A rail on the port side of an underwater glider holds a detachable wing. Datum: the hull's skin at the wing's height, at the middle of the rail.

- Hull: 212.7 mm across, painted aluminium. M4 threads, 9 mm deep, lie 125.5 mm fore and aft and 9.5 mm up and down.
- Wing: 3 mm aluminium sheet. Its root tang is 197 mm long and 12.9 mm deep, and starts 77.5 mm ahead of the datum. The wing's root line lies 18 mm out from the skin.
- Two 4.1 mm holes in the tang, 65 mm fore and aft and 11.5 mm out, for M4 × 30 nylon screws from above.
- The flat wing is the same for both sides. It must be impossible to screw it on swept forward.
- No metal contact between wing and hull.
- Load: 0.39 kg of wing outside the rail, centred 180 mm from its root, held level in air.
- Room: 25 mm up and down.
- Sea water; 40 a year.

The rail must insulate, stand sea water and hold threads for nylon screws. Acetal does all three and mills well from bar.

It is 276 mm long, 32 mm high and 18 mm thick, with its back hollowed to the hull's radius. The slot is 3.2 mm wide and 13 mm deep, so 5 mm of acetal stays between wing and hull. The wing's weight gives 0.39 × 9.81 × 0.18 = 0.7 N m. The slot spreads this along 197 mm, between walls 14.4 mm thick.

The slot is open aft but closed in front, 79.5 mm ahead of the middle. A wing the right way round has 2 mm to spare. Swept forward, its tang would have to reach 119.5 mm ahead before the holes met, so the screws cannot go in.

Each wing screw passes a 4.5 mm hole in the upper half and threads into the lower. The hull screws' heads sit in 6 mm counterbores. Bevelled ends let weed slide past.

CAD program (build123d, mm):

```python
"""Wing rail. The port rail; X aft along the hull, Z outward from the hull's skin."""

from build123d import *

CLEAR = {3: 3.4, 4: 4.5, 5: 5.5, 6: 6.6, 8: 9, 10: 11}
HULL_D = 212.7                              # 8 3/8 inch
AXIS_Z = HULL_D / 2
SPIGOT_L = 22
HULL_L, BAY_L, BAND = 475, 305, 10
NOSE_L = 210
BAY_X = NOSE_L + HULL_L - SPIGOT_L
BAY_MID = BAY_X + BAY_L / 2
BAY_TUBE_L = BAY_L - 2 * (SPIGOT_L + BAND)


def grid(across, along):
    return [(i * across / 2, j * along / 2) for i in (-1, 1) for j in (-1, 1)]


SIDE_SCREWS = 19
BANDS = BAY_TUBE_L + BAND                                                              # centre to centre
WING_RAIL_L, WING_RAIL_H, WING_RAIL_T, WING_RAIL_BEVEL, WING_RAIL_EDGE = 276, 32, 18, 8, 2
WING_SLOT, WING_SLOT_DEPTH, WING_SCREWS = 3.2, 13, 130
WING_X = 790
WING_TANG = 52
WING_SLOT_END = WING_X - WING_TANG - 2 - BAY_MID                                       # closed in front: a wing turned over misses its screws
ON_BASE, UNDER = (Align.CENTER, Align.CENTER, Align.MIN), (Align.CENTER, Align.CENTER, Align.MAX)


def outline(points, plane=Plane.XY):
    return plane * Face(Wire.make_polygon([Vector(*p) for p in points]))


def drilled(d, depth):
    """A hole down from the places in force."""
    Cylinder(d / 2, depth, align=UNDER, mode=Mode.SUBTRACT)


def top(z, points=((0, 0),)):
    """Places on a face that looks toward +Z."""
    return Locations(*[Pos(x, y, z) for x, y in points])


def facing(way, *points):
    """Places on a face that looks the given way."""
    return Locations(*[Location(Plane(p, z_dir=way)) for p in points])


half, seat = WING_RAIL_L / 2, WING_RAIL_T - WING_SLOT_DEPTH
with BuildPart() as rail:
    with top(-2):
        Box(WING_RAIL_L, WING_RAIL_H, WING_RAIL_T + 2, align=ON_BASE)
    chamfer(rail.edges().filter_by(Axis.Y).group_by(Axis.Z)[-1], WING_RAIL_BEVEL)
    for s in (-1, 1):
        y = s * WING_RAIL_H / 2
        extrude(outline([(y, WING_RAIL_T), (y - s * WING_RAIL_EDGE, WING_RAIL_T), (y, WING_RAIL_T - WING_RAIL_EDGE)], Plane.YZ), half, both=True, mode=Mode.SUBTRACT)
    with top(-AXIS_Z):
        Cylinder(AXIS_Z, WING_RAIL_L, rotation=(0, 90, 0), mode=Mode.SUBTRACT)
    with BuildSketch(Plane.XY.offset(seat)), Locations((WING_SLOT_END + half, 0)):
        SlotOverall(WING_RAIL_L, WING_SLOT)
    extrude(amount=WING_SLOT_DEPTH, mode=Mode.SUBTRACT)
    with top(WING_RAIL_T, grid(BANDS, SIDE_SCREWS)):
        drilled(CLEAR[4], WING_RAIL_T + 2)
        drilled(7.6, 6)
    with facing((0, 1, 0), *[(s * WING_SCREWS / 2, WING_RAIL_H / 2, seat + WING_SLOT_DEPTH / 2) for s in (-1, 1)]):
        drilled(CLEAR[4], WING_RAIL_H / 2)
        drilled(4, WING_RAIL_H)

result = rail.part
```
